At a heavy robot's elbow, this housing holds the elbow's gearbox and carries the turning upper-arm tube. Datum is the elbow axis: Y along it, X forward, Z up. The gearbox body, 300 mm across, enters at Y 125 with 28 M10 screws on a 326 mm circle, and its motor's 130 mm pilot at Y −52. The tube turns about Y 0, Z 200 in taper roller bearings, 190 mm outside from X 205 forward and 165 mm outside at X −175 to −146. Its gear shaft's 47 mm bearing lies at Y −149.8, Z 248.7, and a second motor's 95 mm pilot at X −139, Y −215.4, Z 175.7. Gear centres can't be adjusted. A 235 kg load hangs at X 1,682; the gearbox peaks at 12.2 kN m. A lug sweeps by within 220 mm of the elbow axis, beyond Y 132. Just past each end of the elbow's travel, a striker on this housing must meet a rubber pad on such a lug, centred 199 mm from the axis at Y 152. Gears run in oil; 3,000 a year.

Two axes crossing at 200 mm, two motors and an oil-filled gear room would need many joints if built up. One cored sand casting in ductile iron has none between the seats.

A drum for the gearbox runs into a barrel for the tube. The bearings stand about 381 mm apart. The load's 2,305 N x 1.46 m then puts 8.8 kN on the rear one and 11.1 kN on the front one, where the seat has 17 mm of wall. Shocks and the arm's own weight add to that.

The gear case opens to the rear at X −240 for a separate cover, so gears and shaft go in from one side. Because centres can't be adjusted, the tube's and the gear shaft's seats are finish-bored and held in position to 0.04 mm.

A dent in the gear case, 225 mm in radius and starting at Y 129, lets the lug pass with 5 mm beyond it and 3 mm beside it. The pads for motors, brackets and oil plugs stand proud, so the skin between them stays as cast.

CAD program (CadQuery, mm):

```python
"""Arm housing."""

import math
import cadquery as cq


class Screws:
    """Heads bear on the level `seat` and look along `up`."""

    def __init__(self, size, length, up, spots, seat):
        self.size, self.length, self.up, self.spots, self.seat = size, length, up, spots, seat


class Motor:
    def __init__(self, side, flange, pilot, circle, screw):
        self.side, self.flange, self.pilot, self.circle, self.screw = side, flange, pilot, circle, screw


def ring(count, circle, start=0, at=(0, 0)):
    """Spots evenly spaced on a pitch circle."""
    return [polar(circle / 2, start + 360 * k / count, at) for k in range(count)]


def polar(r, angle, at=(0, 0)):
    return at[0] + r * math.cos(math.radians(angle)), at[1] + r * math.sin(math.radians(angle))


def grid(us, vs):
    return [(u, v) for u in us for v in vs]


def centres(a, b):
    (module, teeth), (_, others) = a, b
    return module * (teeth + others) / 2


def heading(a, b):
    return math.degrees(math.atan2(b[1] - a[1], b[0] - a[0]))


TUBE_AXIS = (0, 200)
PITCH = {6: 1, 8: 1.25, 10: 1.5, 12: 1.75}
LEAD_IN = 0.6
TIGHT = 0.03  # comes off the seat of a pressed bearing
DRILL_POINT = 140
ZERO_PIN, TICK_DEPTH = 8, 1  # axes 1 to 3 stand at zero when a gauge pin enters both its holes; axes 4 to 6 when their ticks meet and the tool flange is level
PLUG_D = 16
PLUG_PITCH = 1.5
OIL_WAY = 9
DOWEL_D, DOWEL_LENGTH = 8, 16
BIG_MOTOR = Motor(180, 18, 130, 215, 12)  # AC servo motor 400 V 5.5 kW
ARM_MOTOR = Motor(130, 14, 95, 150, 8)  # AC servo motor 400 V 3 kW
REDUCER_3_THICK, REDUCER_3_BODY = 25, 300  # cycloidal reducer, 236:1
SHAFT_BEARING_OUTSIDE, SHAFT_BEARING_WIDTH = 47, 15  # gear shaft tapered roller bearing, 27 kN
FRONT_BEARING_OUTSIDE = 190  # taper roller bearing 32928
REAR_BEARING_OUTSIDE, REAR_BEARING_WIDTH = 165, 29  # taper roller bearing 32924
CUP_FACE = 175
STRIKER_3 = (28, 42)
STRIKER_3_RADII = (180, 220)
LUG_3_TOP = 132
ZERO_3 = polar(200, -123)
HOUSING_FACE, MOTOR_3_SEAT, HOUSING_NOSE = 125, -52, 255
BARREL = [(0, -160), (118, -160), (118, 170, 30), (112, 200, 30), (112, HOUSING_NOSE), (0, HOUSING_NOSE)]
BARREL_ROOM = [(0, -132), (104, -132, 12), (104, 165, 20), (90, 192, 6), (0, 192)]
SPINDLE_ROOM = [(0, -180), (76, -180), (76, -132), (69, -125), (69, 185), (88, 192), (88, 260), (0, 260)]
DRUM = [(0, HOUSING_FACE), (175, HOUSING_FACE), (175, HOUSING_FACE - 4), (179, HOUSING_FACE - 4, 3), (179, 84, 12), (159, 48, 20), (126, MOTOR_3_SEAT + 4, 6), (0, MOTOR_3_SEAT + 4)]
DRUM_ROOM = [(0, 130), (147, 130), (147, 53, 3), (128, 36, 10), (88, -16, 10), (62, -28), (62, -60), (0, -60)]
CASE_3_SCREWS = Screws(10, 45, "+Y", ring(28, 326), HOUSING_FACE + REDUCER_3_THICK)
GEAR_4_FRONT, GEAR_4_FLOOR, GEAR_4_SPLIT, MOTOR_4_SEAT = -150, -175, -240, -139
PINION_4, WHEEL_4 = (1.25, 13), (1.25, 144)  # module, teeth
SHAFT_4, TUBE_GEAR = (2.5, 12), (2.5, 114)
SHAFT_4_AT = polar(centres(SHAFT_4, TUBE_GEAR), 162, TUBE_AXIS)
MOTOR_4 = polar(centres(PINION_4, WHEEL_4), 228, SHAFT_4_AT)
GEAR_CASE, GEAR_CASE_RIM = [(*TUBE_AXIS, 174), (*SHAFT_4_AT, 120), (*MOTOR_4, 92)], 23
GEAR_CASE_SPOTS = [polar(r - 11, angle, (y, z)) for (y, z, r), angles in zip(GEAR_CASE, ((-100, -68, -36, -4, 28, 60, 90), (100, 150), (185, 250))) for angle in angles]
GEAR_CASE_DOWELS = [polar(163, -20, TUBE_AXIS), polar(109, 125, SHAFT_4_AT)]
COVER_4_SCREWS = Screws(8, 35, "-X", GEAR_CASE_SPOTS, GEAR_4_SPLIT - 20)
LOAD_PAD, LOAD_HOLES = 330, grid((-95, 95), (-48, 48))
SIDE_BOSSES, MOTOR_SIDE_BOSS, MOTOR_SIDE_FACE = [(-75, 215), (75, 215)], (108, 272), -106  # for the user's hoses
DRUM_KEEL, DRUM_KEEL_FACE = [(-114, -80, 6), (0, -160, 30), (114, -80, 6), (0, 0)], -36
FRONT_BEARING_SEAT, REAR_BEARING_SEAT = 205, GEAR_4_FLOOR + REAR_BEARING_WIDTH
SADDLE_FOOT, SADDLE_HOLES, SADDLE_PAD = 12, [(0, -24), (0, 24)], (26, 68, 8)
BRACKET = 4
BRACKET_HOLES = [(-30, -18), (-30, 18)]
BARREL_SADDLE, BARREL_SADDLE_SEAT, DRUM_SADDLE = (212, TUBE_AXIS[1]), -130, (60, -132)
ELBOW_BRACKET, ELBOW_BRACKET_SEAT = (162, 0), 324
REAR_CLAMP, REAR_CLAMP_SEAT = (-205, -90), 22
PLANES = {"X": "YZ", "Y": "XZ", "Z": "XY"}
CENTRE = [(0, 0)]


def sign(up):
    return -1 if up[0] == "-" else 1


def point(axis, spot, level):
    u, v = spot
    return {"X": (level, u, v), "Y": (u, level, v), "Z": (u, v, level)}[axis]


def seat(axis, spot):
    """A place at the spot whose Z looks along the axis."""
    return cq.Location(cq.Plane(point(axis, spot, 0), point(axis, (1, 0), 0), point(axis, (0, 0), 1)))


def outline(corners):
    """A polygon whose corners may have a radius."""
    wire = cq.Wire.makePolygon([cq.Vector(*corner[:2]) for corner in corners], close=True)
    for u, v, radius in (corner for corner in corners if len(corner) > 2):
        nearest = min(wire.Vertices(), key=lambda vertex: math.dist(vertex.toTuple(), (u, v, 0)))
        wire = wire.fillet2D(radius, [nearest])
    return wire


def hull(circles, grow=0):
    """The outline of a belt led anticlockwise round the circles."""
    circles = [(u, v, r + grow) for u, v, r in circles]
    pairs = list(zip(circles, circles[1:] + circles[:1]))
    normals = [heading(a, b) - math.degrees(math.acos((a[2] - b[2]) / math.dist(a[:2], b[:2]))) for a, b in pairs]
    edges = []
    for (a, b), normal, following in zip(pairs, normals, normals[1:] + normals[:1]):
        wrap = (following - normal) % 360
        start, middle, end = (cq.Vector(*polar(b[2], normal + wrap * share, b)) for share in (0, 0.5, 1))
        edges.append(cq.Edge.makeLine(cq.Vector(*polar(a[2], normal, a)), start))
        edges.append(cq.Edge.makeThreePointArc(start, middle, end))
    return cq.Wire.assembleEdges(edges)


def oblong(width, height, radius, spot):
    u, v = spot
    return outline([(u + a * width / 2, v + b * height / 2, radius) for a, b in ((-1, -1), (1, -1), (1, 1), (-1, 1))])


def octagon(side, diagonal, spot=(0, 0)):
    """A square with its corners cut off to `diagonal` across."""
    h = side / 2
    k = diagonal / math.sqrt(2) - h
    corners = [(h, -k), (h, k), (k, h), (-k, h), (-h, k), (-h, -k), (-k, -h), (k, -h)]
    return outline([(spot[0] + u, spot[1] + v, 4) for u, v in corners])


def motor_flange(motor, spot=(0, 0)):
    return octagon(motor.side, motor.circle + 2.2 * motor.screw + 2, spot)


def laid(axis, wire, level):
    return wire.moved(cq.Location(cq.Plane.named(PLANES[axis], point(axis, (0, 0), level))))


def prism(axis, wire, start, end):
    """Extrudes an outline from one level to another."""
    way = cq.Vector(*point(axis, (0, 0), end - start))
    return cq.Workplane(obj=cq.Solid.extrudeLinear(laid(axis, wire, start), [], way))


def posts(axis, spots, d, start, end):
    """Round posts from one level to another."""
    height = start - end if axis == "Y" else end - start  # the XZ plane looks along -Y
    return cq.Workplane(PLANES[axis], origin=point(axis, (0, 0), start)).pushPoints(spots).circle(d / 2).extrude(height)


def turned(axis, profile, spots=CENTRE):
    """Revolves a profile about the axis through each spot."""
    body = cq.Solid.revolve(laid("Y", outline(profile), 0), [], 360, cq.Vector(0, 0, 0), cq.Vector(0, 0, 1))
    return cq.Workplane().newObject([body.moved(seat(axis, spot)) for spot in spots])


def bore(up, spots, d, top, floor, fit=True):
    """A fit has a lead-in."""
    r, down = d / 2, -sign(up)
    mouth = [(r + LEAD_IN, top), (r, top + down * LEAD_IN)] if fit else [(r, top)]
    return turned(up[-1], [(0, top), *mouth, (r, floor), (0, floor)], spots)


def pilot_drill(d, depth, kind):
    """Diameter and full depth of the drill that opens these holes."""
    if kind in ("tap", "fine"):
        pitch = PLUG_PITCH if kind == "fine" else PITCH[d]
        return round(d - pitch, 1), depth + 2 * pitch
    if kind == "ream":
        return d - 0.2, depth + 1
    return d, depth


def holes(up, spots, d, top, depth, kind="drill"):
    """Holes of the kind drill, tap, fine (tap) or ream."""
    drill, full = pilot_drill(d, depth, kind)
    tip = drill / 2 / math.tan(math.radians(DRILL_POINT / 2))
    wall = [(d / 2, 0), (d / 2, depth)]
    if drill < d:
        wall += [(drill / 2, depth), (drill / 2, full)]
    return turned(up[-1], [(r, top - sign(up) * deep) for r, deep in [(0, 0), *wall, (0, full + tip)]], spots)


def tapped(screws, face):
    """The tapped holes that these screws enter at the level `face`."""
    depth = math.ceil(screws.length - abs(screws.seat - face) + 2 * PITCH[screws.size])
    return holes(screws.up, screws.spots, screws.size, face, depth, "tap")


def plug_port(up, spots, face, reach):
    """Holes for plugs, with oil ways that go on to the depth `reach`."""
    return [holes(up, spots, PLUG_D, face, 14, "fine"), holes(up, spots, OIL_WAY, face - sign(up) * 17, reach - 17)]


def saddle_screws(up, spot, face, turn=0):
    return Screws(6, 20, up, moved(SADDLE_HOLES, spot, turn), face + sign(up) * SADDLE_FOOT)


def striker(flanks, radii):
    (first, second), (inner, outer) = flanks, radii
    return outline([(*polar(r, angle), 3) for r, angle in ((inner, first), (outer, first), (outer, second), (inner, second))])


def motor_screws(motor, up, spot, face):
    length = 5 * round((motor.flange + 1.5 * motor.screw) / 5)
    return Screws(motor.screw, length, up, ring(4, motor.circle, 45, spot), face + sign(up) * motor.flange)


def shaft_pocket(up, spot, top, floor):
    """The seat of a gear shaft's bearing, relieved under the inner ring."""
    return [bore(up, [spot], SHAFT_BEARING_OUTSIDE - TIGHT, top, floor), bore(up, [spot], 39, floor, floor - sign(up) * 1.5, False)]


def moved(spots, at, turn=0):
    return [polar(math.hypot(*spot), heading((0, 0), spot) + turn, at) for spot in spots]


MOTOR_3_SCREWS = motor_screws(BIG_MOTOR, "-Y", (0, 0), MOTOR_3_SEAT)
MOTOR_4_SCREWS = motor_screws(ARM_MOTOR, "+X", MOTOR_4, MOTOR_4_SEAT)
ELBOW_BRACKET_SCREWS = Screws(6, 12, "+Z", moved(BRACKET_HOLES, ELBOW_BRACKET), ELBOW_BRACKET_SEAT + BRACKET)
REAR_BRACKET_SCREWS = Screws(6, 12, "-Z", moved(BRACKET_HOLES, REAR_CLAMP, -90), REAR_CLAMP_SEAT - BRACKET)
DRUM_PLUGS = [(0, -108), (-108, 0)]  # drain; fill and level


def arm_housing_blank():
    housing = (
        turned("X", BARREL, [TUBE_AXIS])
        .union(prism("X", hull(GEAR_CASE), GEAR_4_SPLIT, GEAR_4_FRONT).edges(">X").fillet(24))
        .union(prism("X", motor_flange(ARM_MOTOR, MOTOR_4), GEAR_4_FLOOR, MOTOR_4_SEAT))
        # rails for the user's equipment, seats of the cable brackets
        .union(cq.Workplane("XY", origin=(0, 0, 290)).pushPoints([(-30, -48), (-30, 48)]).rect(250, 18).extrude(LOAD_PAD - 5 - 290))
        .union(prism("Z", oblong(44, 62, 8, moved([(-24, 0)], ELBOW_BRACKET)[0]), 300, ELBOW_BRACKET_SEAT))
        .union(prism("Z", oblong(60, 40, 8, moved([(-26, 0)], REAR_CLAMP, -90)[0]), REAR_CLAMP_SEAT, 56))
        .union(posts("Y", [MOTOR_SIDE_BOSS], 26, MOTOR_SIDE_FACE, -70))
        .cut(turned("X", BARREL_ROOM, [TUBE_AXIS]))
        .union(posts("Z", LOAD_HOLES, 32, 290, LOAD_PAD))
        .union(turned("Y", DRUM))
        .union(prism("Y", outline(DRUM_KEEL), DRUM_KEEL_FACE, 48))
        .union(prism("Y", motor_flange(BIG_MOTOR), MOTOR_3_SEAT, -40))
        .union(posts("Y", DRUM_PLUGS, 28, MOTOR_3_SEAT, -30))
    )
    # striker on its root, ear for the gauge pin, bosses, pads of the cable saddles
    root = [laid("Y", striker((STRIKER_3[0] - 4, STRIKER_3[1] + 4), (150, r)), y) for r, y in ((168, 56), (224, 96), (224, HOUSING_FACE - 5))]
    width, height, radius = SADDLE_PAD
    housing = (
        housing.union(prism("Y", striker(STRIKER_3, STRIKER_3_RADII), 100, CUP_FACE - 3))
        .union(cq.Workplane(obj=cq.Solid.makeLoft(root, True)))
        .union(prism("Y", hull([(*ZERO_3, 14), (*polar(160, heading((0, 0), ZERO_3)), 28)]), HOUSING_FACE - 25, HOUSING_FACE - 5))
        .union(posts("Y", SIDE_BOSSES, 26, 98, HOUSING_FACE))
        .union(prism("Y", oblong(height, width, radius, BARREL_SADDLE), BARREL_SADDLE_SEAT, -106))
        .union(prism("Y", oblong(width, height, radius, DRUM_SADDLE), MOTOR_3_SEAT, 90))
        .cut(turned("Y", DRUM_ROOM))
        .cut(turned("X", SPINDLE_ROOM, [TUBE_AXIS]))
        .cut(prism("X", hull(GEAR_CASE, -GEAR_CASE_RIM), GEAR_4_SPLIT, GEAR_4_FLOOR).edges(">X").fillet(5))
        .cut(posts("X", [MOTOR_4], ARM_MOTOR.pilot - 6, GEAR_4_FLOOR, MOTOR_4_SEAT))
    )
    # a dent in the gear case lets the lower arm's stop lugs pass
    wall = 8
    reach = STRIKER_3_RADII[1] + 5
    shield = posts("Y", CENTRE, 2 * (reach + wall), LUG_3_TOP - 3 - wall, CUP_FACE + 5).intersect(
        prism("X", hull(GEAR_CASE, -15), GEAR_4_SPLIT, GEAR_4_FRONT - 2 * wall))
    dent = posts("Y", CENTRE, 2 * reach, LUG_3_TOP - 3, CUP_FACE + 5).intersect(
        prism("X", hull(GEAR_CASE, 1), GEAR_4_SPLIT, GEAR_4_FRONT))
    return housing.union(shield).cut(dent)


def zero_tick(start, end, level):
    """An engraved zero mark."""
    deep = 0.95 * TICK_DEPTH
    wide, narrow = 2 * (TICK_DEPTH + 1), 2 * (TICK_DEPTH - deep)
    return (
        cq.Workplane("XY", origin=((start + end) / 2, 0, level + 1))
        .slot2D(end - start + wide, wide)
        .workplane(offset=-1 - deep)
        .slot2D(end - start + narrow, narrow)
        .loft(ruled=True)
    )


ARM_HOUSING_CUTS = [
    bore("+Y", CENTRE, REDUCER_3_BODY, HOUSING_FACE, HOUSING_FACE - 18), tapped(CASE_3_SCREWS, HOUSING_FACE),
    holes("+Y", [ZERO_3], ZERO_PIN, HOUSING_FACE - 5, 21, "ream"), holes("+Y", SIDE_BOSSES, 10, HOUSING_FACE, 15, "tap"),
    bore("-Y", CENTRE, BIG_MOTOR.pilot, MOTOR_3_SEAT, MOTOR_3_SEAT + 8), tapped(MOTOR_3_SCREWS, MOTOR_3_SEAT),
    *plug_port("-Y", DRUM_PLUGS, MOTOR_3_SEAT, 75), tapped(saddle_screws("-Y", DRUM_SADDLE, MOTOR_3_SEAT), MOTOR_3_SEAT),
    bore("-X", [TUBE_AXIS], REAR_BEARING_OUTSIDE - TIGHT, GEAR_4_FLOOR, REAR_BEARING_SEAT),
    *shaft_pocket("-X", SHAFT_4_AT, GEAR_4_FLOOR, GEAR_4_FLOOR + SHAFT_BEARING_WIDTH), tapped(COVER_4_SCREWS, GEAR_4_SPLIT),
    holes("-X", GEAR_CASE_DOWELS, DOWEL_D, GEAR_4_SPLIT, DOWEL_LENGTH / 2, "ream"),
    bore("+X", [MOTOR_4], ARM_MOTOR.pilot, MOTOR_4_SEAT, MOTOR_4_SEAT - 8), tapped(MOTOR_4_SCREWS, MOTOR_4_SEAT),
    holes("+Z", LOAD_HOLES, 12, LOAD_PAD, 20, "tap"), tapped(ELBOW_BRACKET_SCREWS, ELBOW_BRACKET_SEAT),
    zero_tick(HOUSING_NOSE - 15, HOUSING_NOSE + 2, TUBE_AXIS[1] + BARREL[-2][0])]
ARM_HOUSING_NOSE_CUTS = [bore("+X", [TUBE_AXIS], FRONT_BEARING_OUTSIDE - TIGHT, HOUSING_NOSE, FRONT_BEARING_SEAT)]
ARM_HOUSING_JIG_HOLES = [tapped(REAR_BRACKET_SCREWS, REAR_CLAMP_SEAT), tapped(saddle_screws("-Y", BARREL_SADDLE, BARREL_SADDLE_SEAT, 90), BARREL_SADDLE_SEAT),
                         holes("-Y", [MOTOR_SIDE_BOSS], 10, MOTOR_SIDE_FACE, 15, "tap")]

piece = arm_housing_blank()
for cut in [*ARM_HOUSING_CUTS, *ARM_HOUSING_NOSE_CUTS, *ARM_HOUSING_JIG_HOLES]:
    piece = piece.cut(cut)

result = piece
```
